Inside our centrifuge a steel guard ring catches the rotor if it bursts. Please design the upright that ties this ring to the floor plate and also carries the housing's deck. There are four round the ring, so 12,000 a year.

Take the top of the floor plate as zero. The deck's underside is at 236.4 mm. The ring's outer face has a radius of 172.8 mm and runs from 90 to 232.6 mm in height; the upright is joined to it. One M6 screw enters from below and one from above, both on a vertical axis 180.8 mm from the spindle. They reach up to 13 mm into the upright. One load is a loose 0.8 kg bucket hitting the ring at 46 m/s; a rotor that breaks in half is worse, and we'll prove both in a burst test.

The screw axis lies 8 mm outside the ring, so a 16 mm round bar just touches it. That gives a straight line of contact 142.6 mm long with a natural groove on both sides for weld stitches, and the bar needs no shaping. I choose S355 because it is strong and welds well.

The bar is sawn to 236.4 mm and drilled and tapped M6 at both ends. The threads are 16 mm deep, so a screw that reaches 13 mm can't bottom before it clamps; the drill goes 3 mm deeper for the tap. Five millimetres of steel remain round the thread, so in a burst the M6 screws are the weaker section and the ones to watch in the test. Zinc goes on after welding.

The model, in CadQuery:

```python
"""Post."""

import cadquery as cq

SHEET = 1.52
PLATE = 3.04
BASE_Z = 17
FLOOR = BASE_Z + PLATE
DECK = 258
UNDER_DECK = DECK - SHEET
POST_D = 16
POST_LENGTH = UNDER_DECK - FLOOR
POST_THREAD = 16

# a threaded hole, with the drill's point beyond the thread
hole = (
    cq.Workplane("XZ")
    .polyline([
        (0, 0),
        (6 / 2, 0),
        (6 / 2, POST_THREAD),
        (5 / 2, POST_THREAD),
        (5 / 2, POST_THREAD + 3),
        (0, POST_THREAD + 3 + 0.3 * 5),
    ])
    .close()
    .revolve(360, (0, 0, 0), (0, 1, 0))
)

post = (
    cq.Workplane("XY")
    .circle(POST_D / 2)
    .extrude(POST_LENGTH)
    .cut(hole)
    .cut(hole.mirror("XY", (0, 0, POST_LENGTH / 2)))
)

result = post
```
